- Lower body of a cave rover's middle section. Datum: axle centre; x left, y rear, z up.
- Two wheel drives, 64 across, seat at x = ±181 and reach inward to |x| = 89.5. Their 45.96 noses end at ±194.8; turning collars start at ±195.7. The drives go in from inside with their shafts fitted, which end at ±213. Each has four M4 threads at radius 28, at 22.5, 157.5, 247.5 and 292.5 degrees from level.
- Spine clamps at y = ±105: M6 screws at x = ±46, z = -2.25. M16 x 1 sockets: x = ±67, z = 2. Rear wall only: M12 x 1 fittings at x = ±112, z = 0.
- Lid: meets at z = 16.5, rising over each drive to radius 26. M4 screws at x = ±46 and ±133, y = ±94, and at (±186.5, ±38).
- Central battery 152 x 130 x 43, 1.9 kg, on 4 of foam; electronics seat at z = -24, on M3 screws at (±98, -56), (±158, -56), (95, 56), (161, 56), (±36, ±83.5) and (±86, ±56), and M4 screws at (-143, 56) and (-173, 56).
- 23 N m per wheel, falls of 1.5 m, grit, rain.
- Three a year.

Three a year rule out a casting, so I mill the tub from 6061 plate. Inner corners have a radius of at least 6.8 mm, which a 12 mm cutter clears at the depth of about 51 mm below the flat seam. At the drives, where the wall rises to z = 26, the cutter must reach about 60 mm.

Metal goes where load enters. The walls are 14 mm thick at the drives, 5.5 mm at the spine and 3.6 mm elsewhere above the bevel, with bosses 16 mm deep behind the clamp screws. The floor is 1.6 mm between shelves and 3.5 mm under the battery.

A flat seam at 16.5 would cut the 46 mm drive bore, whose top is at 23. The wall therefore rises in a hump, leaving 3 mm over the bore, or 1.85 mm under the seal's groove. A groove 2 wide and 1.15 deep follows it, so a 1.5 mm cord seals as one closed ring.

The lower edge is bevelled by 12 mm. The bevel stops at each drive, because it would otherwise cut into the seats of the two lower drive screws.

CAD program (build123d, mm):

```python
"""Middle housing."""

import math
from functools import cache
from build123d import *

HALF_WIDTH, HALF_HEIGHT, CORNER = 195, 36, 52.5
MIDDLE_END, INNER_END, OUTER_END = 105, 124, 86
ENDS = {"front": (-OUTER_END, INNER_END), "middle": (-MIDDLE_END, MIDDLE_END), "rear": (-OUTER_END, INNER_END)}
SEAM = 16.5
BOTTOM_BEVEL = 12
PAD_HALF = 32
BOTTOM_PAD = -31.5
WALL, THICK_WALL, SKIN = 3.6, 5.5, 1.6
PILLOW, PILLOW_HALF = 14, 43  # the thick wall that carries a drive
BOSSES, BOSS_DEPTH = ((40, 52), (129, HALF_WIDTH - CORNER)), 16  # round the lid and clamp screws
STEPS = ((WALL, WALL, CORNER - WALL), (PILLOW, 7, 42), (PILLOW, BOSS_DEPTH, 33))
FLOORS = (-24, -27.5, SKIN - HALF_HEIGHT)
POCKET_R, RIB, ISLAND_D = 6.8, 3, 8
DRIVE_X = HALF_WIDTH - PILLOW
LID_SCREW_X = (-133, -46, 46, 133)
LID_SCREW_INSET = 11
SIDE_SCREW = (186.5, 38)
LID_TAP, SIDE_TAP = 7.6, 10.5
GROOVE_W = 2
GROOVE_DEPTH = 1.15
HUMP_R = 26
HUMP_RAMP = 30
HUMP_FOOT = 8
LID_PLAY = 0.5  # between the lid and each drive's flange
SHELF_Y, SHELF_W, FLOOR_TAP = 56, 8, 6.5
END_RIB_X, END_RIB_Y, LID_RIB_X, LID_RIB_Y = 46, -38, 86, 4
SOCKET_X, SOCKET_Z, SOCKET_THREAD = 67, 2, (16, 1)
SERVICE_X = 112
SERVICE_THREAD = (12, 1)
CLEAR = {2: 2.4, 2.5: 2.9, 3: 3.4, 4: 4.5, 5: 5.5, 6: 6.6, 8: 9}
PITCHES = {2: 0.4, 2.5: 0.45, 3: 0.5, 4: 0.7, 5: 0.8, 6: 1, 8: 1.25}
CLAMP_JAW = 4.5
CLAMP_TAP = 11.5
SOCKET_STUB = 9
NOSE_D = 46
LEAD_IN = 0.6
WALL_SCREW_R, WALL_SCREW_ANGLES, WALL_CBORE = 28, (22.5, 157.5, 247.5, 292.5), (7.5, 5)
POD_Z = -2.5
POD_SIDE = (63, 13)
POD_CABLE = (-77, 13.5)  # x and diameter of the hole in the nose, which a USB-C plug passes
FRAME_Z = -4
WINDOWS = ((-89.5, 77), (0, 82), (89.5, 77))
WINDOW_R = 5
FRAME_SCREW_Z = (6, -17)
WALL_WINDOW_H = 31
FRAME_TAP = 6.8
PANE_BED_W, PANE_BED_DEPTH = 1.5, 1.2  # a rebate round each window keeps the pane's silicone thick enough to follow it
BRACKET_SCREW_X = 110
GUARD_Y = -40
GUARD_SCREWS = ((-41, GUARD_Y), (41, GUARD_Y), (0, 0))
CLEAT_AT = (30, 12)
CLEAT_SCREW = 4
PAYLOAD_SCREW_X = 70
SIDE_RUN = -86
SERVO_X = 128
SERVO_EARS = 60
COMPUTER_EARS = 66
STRIP_EARS = 72
STRIP_Y = 83.5
RESISTOR_BASE = (38, 25.4, 2)
RESISTOR_EARS = 30
RESISTOR_X = -158
RESISTOR_TAP = 7.5
BATTERY = (152, 130, 43)
BAY_PLAY = 1
BAY_FLOOR = 3.5 - HALF_HEIGHT
DRIVE_WAY = 44  # the gap in each side of the bay, through which a drive goes in
DECK_POST = (86, SHELF_Y)
TOP = (Align.CENTER, Align.CENTER, Align.MAX)
SIDES = (1, -1)


def polar(r, angles):
    return [(r * math.cos(math.radians(a)), r * math.sin(math.radians(a))) for a in angles]


def ears(span, x=0, y=0):
    return [(x + s * span / 2, y) for s in SIDES]


WALL_SCREWS = polar(WALL_SCREW_R, WALL_SCREW_ANGLES)
POD_SCREWS = [(s * POD_SIDE[0], t * POD_SIDE[1]) for s in SIDES for t in SIDES]
FRAME_SCREWS = [(x, z) for x in LID_SCREW_X for z in FRAME_SCREW_Z]
SIDE_SCREWS = [(s * SIDE_SCREW[0], t * SIDE_SCREW[1]) for s in SIDES for t in SIDES]
PAYLOAD_SCREWS = [(s * PAYLOAD_SCREW_X, y) for s in (1, 0, -1) for y in (END_RIB_Y, SHELF_Y)]
SIDE_CLIPS = [(SIDE_RUN, y) for y in (END_RIB_Y, SHELF_Y)]
CLAMP_SCREWS = [(s * sum(BOSSES[0]) / 2, -CLAMP_JAW / 2) for s in SIDES]
BREATHER_X = {"front": SERVICE_X, "middle": -SERVICE_X, "rear": -SERVICE_X}  # along a spine wall
BRACKET_SCREWS = [(s * BRACKET_SCREW_X, END_RIB_Y) for s in SIDES]
DECK_POSTS = [(s * DECK_POST[0], t * DECK_POST[1]) for s in SIDES for t in SIDES]
RESISTOR_SCREWS = ears(RESISTOR_EARS, RESISTOR_X, SHELF_Y)
BAY = tuple(size + 2 * BAY_PLAY for size in BATTERY[:2])


def drill(plane, points, d, depth):
    """Holes into a plane, as a solid to subtract."""
    with BuildPart() as holes:
        with Locations(plane), Locations(*points):
            Cylinder(d / 2, depth, align=TOP)
    return holes.part


def tap(plane, points, d, depth):
    """Blind tapped holes: the thread, then two pitches of core hole and the drill's point."""
    core = (d - PITCHES[d]) / 2
    floor = depth + 2 * PITCHES[d]
    with BuildPart(mode=Mode.PRIVATE) as hole:
        revolve(section_of([(0, 0), (d, 0), (d, -depth), (2 * core, -depth), (2 * core, -floor), (0, -floor - 0.6 * core)]), Axis.Z)
    return [plane.location * Pos(*p) * hole.part for p in points]


def section_of(corners):
    """Half the section of a turned piece, from corners (diameter, z)."""
    with BuildSketch(Plane.XZ) as half:
        Polygon(*[(d / 2, z) for d, z in corners], align=None)
    return half.sketch


def plan(module, inset=0):
    y0, y1 = ENDS[module]
    with BuildSketch() as outline:
        with Locations((0, (y0 + y1) / 2)):
            RectangleRounded(2 * (HALF_WIDTH - inset), y1 - y0 - 2 * inset, CORNER - inset)
    return outline.sketch


def lid_screws(module):
    y0, y1 = ENDS[module]
    return [(x, y) for y in (y0 + LID_SCREW_INSET, y1 - LID_SCREW_INSET) for x in LID_SCREW_X]


def spine_walls(module):
    """The end walls that carry a clamp, each as a plane that looks outward."""
    y0, y1 = ENDS[module]
    return [end_wall(y) for y in ((y0, y1) if module == "middle" else (y1,))]


def end_wall(y):
    return Plane((0, y, 0), x_dir=(-math.copysign(1, y), 0, 0), z_dir=(0, y, 0))


def side_wall(side, x=HALF_WIDTH):
    return Plane((side * x, 0, 0), x_dir=(0, side, 0), z_dir=(side, 0, 0))


def service_holes(module):
    """The breather's hole, and in the middle module the charge socket's."""
    return [(SERVICE_X, 0)] * (module == "middle") + [(BREATHER_X[module], 0)]


def floor_screws(module):
    servos = [p for s in SIDES for p in ears(SERVO_EARS, s * SERVO_X, -SHELF_Y if module == "middle" else SHELF_Y)]
    if module == "middle":
        return servos + ears(COMPUTER_EARS, SERVO_X, SHELF_Y) + ears(STRIP_EARS, 0, STRIP_Y) + ears(STRIP_EARS, 0, -STRIP_Y) + DECK_POSTS
    return servos + PAYLOAD_SCREWS + SIDE_CLIPS + BRACKET_SCREWS * (module == "rear")


def floor_bars(module, level):
    """Shelves, and at the deepest level ribs too: middle x, middle y, length in x, length in y."""
    across, along = 2 * HALF_WIDTH, 4 * MIDDLE_END
    if module == "middle":
        pad_end = RESISTOR_X + RESISTOR_BASE[0] / 2 + RIB
        shelves = [(0, 0, BAY[0] + 2 * RIB, BAY[1] + 2 * RIB), *[(0, t * SHELF_Y, across, SHELF_W) for t in SIDES],
                   *[(x, 0, ISLAND_D, along) for x, _ in ears(STRIP_EARS)], ((pad_end - HALF_WIDTH) / 2, SHELF_Y, pad_end + HALF_WIDTH, RESISTOR_BASE[1] + 1)]
        ribs = [(x, 0, RIB, along) for x, _ in ears(BAY[0] + RIB)]
    else:
        shelves = [(0, SHELF_Y, across, SHELF_W), (0, END_RIB_Y, across, RIB)]
        ribs = [(s * END_RIB_X, 0, RIB, along) for s in SIDES]
    return ([], shelves, shelves + ribs)[level]


def lid_bars(module, level):
    ribs = [*[(s * LID_RIB_X, 0, RIB, 4 * MIDDLE_END) for s in SIDES], (0, LID_RIB_Y, 2 * LID_RIB_X, RIB)]
    if module == "rear":
        ribs.append((*CLEAT_AT, ISLAND_D, 2 * CLEAT_SCREW + ISLAND_D))
    return ribs if level == 2 else []


def rib_islands(module):
    """The screws on an end module's outer rib share three islands: middle x and length."""
    xs = [x for x, y in floor_screws(module) if y == END_RIB_Y]
    groups = [[x for x in xs if x < 0], [0], [x for x in xs if x > 0]] if xs else []
    return [((min(group) + max(group)) / 2, max(group) - min(group) + ISLAND_D) for group in groups]


@cache
def room(module, level, lid=False):
    """One step of the pocket in a housing or lid, with a radius for the cutter in every corner."""
    y0, y1 = ENDS[module]
    side, end, corner = STEPS[level]
    pillow = PILLOW - LID_PLAY * lid
    bars = list((lid_bars if lid else floor_bars)(module, level))
    bars += [(s * HALF_WIDTH, 0, 2 * pillow, 2 * (PILLOW_HALF - 2 * LID_PLAY * lid)) for s in SIDES]
    bars += [(s * (x0 + x1) / 2, y, x1 - x0, 2 * BOSS_DEPTH) for x0, x1 in BOSSES for s in SIDES for y in (y0, y1)]
    if lid:
        islands = [(x, y, ISLAND_D) for x, y in GUARD_SCREWS if module == "rear" and level == 2]
    else:
        bars += [(0, y, 2 * LID_SCREW_X[-1], 2 * THICK_WALL) for y in ((y1,) if module == "rear" else (y0, y1))]
        islands = [(x, END_RIB_Y, length) for x, length in rib_islands(module) if level]
    with BuildSketch() as free:
        with Locations((0, (y0 + y1) / 2)):
            RectangleRounded(2 * (HALF_WIDTH - min(side, pillow)), y1 - y0 - 2 * end, corner)
        for x, y, length, width in bars:
            with Locations((x, y)):
                Rectangle(length, width, mode=Mode.SUBTRACT)
        for x, y, length in islands:
            with Locations((x, y)):
                SlotOverall(length, ISLAND_D, mode=Mode.SUBTRACT)
    return Sketch([bay.fillet_2d(POCKET_R, [v for v in bay.vertices() if is_corner(bay, v)]) for bay in free.faces()])


def battery_bay(inset=0):
    with BuildSketch() as bay:
        RectangleRounded(BAY[0] - 2 * inset, BAY[1] - 2 * inset, POCKET_R)
    return bay.sketch


def drive_way():
    with BuildSketch() as gap:
        RectangleRounded(BAY[0] + 2 * (RIB + POCKET_R + 1), DRIVE_WAY, POCKET_R)
    return gap.sketch


def is_corner(bay, vertex):
    """True where a bay's rim has a corner that a round cutter can't reach."""
    at = Vector(vertex)
    ways = [e % 0 if (e @ 0 - at).length < 1e-5 else -(e % 1) for e in bay.edges() if min((e @ 0 - at).length, (e @ 1 - at).length) < 1e-5]
    return len(ways) == 2 and (ways[0] + ways[1]).length > 0.05 and bay.is_inside(at + (ways[0] + ways[1]) * 0.2)


def hump(rise=0, play=0):
    """What lies under the seam at a drive, seen along the axle. rise lifts its whole top, and play only the arc and ramps."""
    ramp, base, seam, radius = math.radians(HUMP_RAMP), SEAM - 2 * GROOVE_DEPTH, SEAM + rise, HUMP_R + rise + play
    apex = radius / math.cos(ramp)
    foot = (apex - seam) / math.tan(ramp)
    with BuildSketch() as outline:
        Polygon((-PAD_HALF, base), (PAD_HALF, base), (PAD_HALF, seam), (foot, seam), (0, apex), (-foot, seam), (-PAD_HALF, seam), align=None)
        fillet(outline.vertices().filter_by(lambda v: abs(abs(v.X) - foot) < 0.01), HUMP_FOOT - rise)
        fillet(outline.vertices().sort_by(Axis.Y)[-1], radius)
    return outline.sketch


def drive_pad(foot, top):
    """The section of the pad that interrupts a bevel, in y and z."""
    narrow = PAD_HALF - abs(top - foot)
    with BuildSketch(Plane.YZ) as pad:
        Polygon((-PAD_HALF, foot), (PAD_HALF, foot), (narrow, top), (-narrow, top), align=None)
    return pad.sketch


def window_row(height, z, margin=0):
    with BuildSketch() as row:
        for x, width in WINDOWS:
            with Locations((x, z)):
                RectangleRounded(width + 2 * margin, height + 2 * margin, WINDOW_R + margin)
    return row.sketch


def drive_bore():
    """With a lead-in at the inner end, where the drive and its O-ring enter."""
    with BuildPart() as bore:
        revolve(section_of([(0, 0), (NOSE_D, 0), (NOSE_D, LEAD_IN - PILLOW), (NOSE_D + 2 * LEAD_IN, -PILLOW), (0, -PILLOW)]), Axis.Z)
    return bore.part


module = "middle"

floor, land = Plane.XY.offset(FLOORS[0]), (WALL - GROOVE_W) / 2
with BuildPart() as tub:
    extrude(Pos(Z=SEAM) * plan(module), -SEAM - HALF_HEIGHT)
    chamfer(tub.edges().group_by(Axis.Z)[0], BOTTOM_BEVEL)
    for s in SIDES:
        extrude(Pos(X=s * DRIVE_X) * drive_pad(BOTTOM_BEVEL - HALF_HEIGHT, BOTTOM_PAD), PILLOW, dir=(s, 0, 0))
    for level, z in enumerate(FLOORS):
        extrude(Pos(Z=z) * room(module, level), SEAM - z, dir=(0, 0, 1), mode=Mode.SUBTRACT)
    if module == "middle":
        for sketch in (battery_bay(), drive_way()):
            extrude(Pos(Z=BAY_FLOOR) * sketch, SEAM - BAY_FLOOR, mode=Mode.SUBTRACT)
    with BuildSketch(Plane.XY.offset(SEAM)):
        add(plan(module, land))
        add(plan(module, land + GROOVE_W), mode=Mode.SUBTRACT)
    extrude(amount=-GROOVE_DEPTH, mode=Mode.SUBTRACT)
    for s in SIDES:
        extrude(side_wall(s) * hump(), PILLOW, dir=(-s, 0, 0))
        extrude(side_wall(s, HALF_WIDTH - land) * (hump() - hump(-GROOVE_DEPTH)), GROOVE_W, dir=(-s, 0, 0), mode=Mode.SUBTRACT)
    holes = [*tap(Plane.XY.offset(SEAM), lid_screws(module), 4, LID_TAP), *tap(Plane.XY.offset(SEAM), SIDE_SCREWS, 4, SIDE_TAP),
             *tap(floor, floor_screws(module), 3, FLOOR_TAP)]
    for wall in map(side_wall, SIDES):
        holes += [wall.location * drive_bore(), drill(wall, WALL_SCREWS, CLEAR[4], PILLOW), drill(wall, WALL_SCREWS, *WALL_CBORE)]
    for wall in spine_walls(module):
        holes += [*tap(wall, CLAMP_SCREWS, 6, CLAMP_TAP), drill(wall, [(s * SOCKET_X, SOCKET_Z) for s in SIDES], SOCKET_THREAD[0], SOCKET_STUB)]
    holes += [drill(end_wall(ENDS[module][1]), service_holes(module), SERVICE_THREAD[0], THICK_WALL)]
    outer = end_wall(ENDS[module][0])
    if module == "front":
        holes += [drill(outer, [(x, y + POD_Z) for x, y in POD_SCREWS], 3, THICK_WALL), drill(outer, [(POD_CABLE[0], POD_Z)], POD_CABLE[1], THICK_WALL)]
    elif module == "middle":
        holes += tap(floor, RESISTOR_SCREWS, 4, RESISTOR_TAP)
    else:
        holes += tap(outer, FRAME_SCREWS, 4, FRAME_TAP)
        extrude(outer * window_row(WALL_WINDOW_H, FRAME_Z), -BOSS_DEPTH, mode=Mode.SUBTRACT)
        extrude(outer * window_row(WALL_WINDOW_H, FRAME_Z, PANE_BED_W), -PANE_BED_DEPTH, mode=Mode.SUBTRACT)
    add(holes, mode=Mode.SUBTRACT)

result = tub.part
```
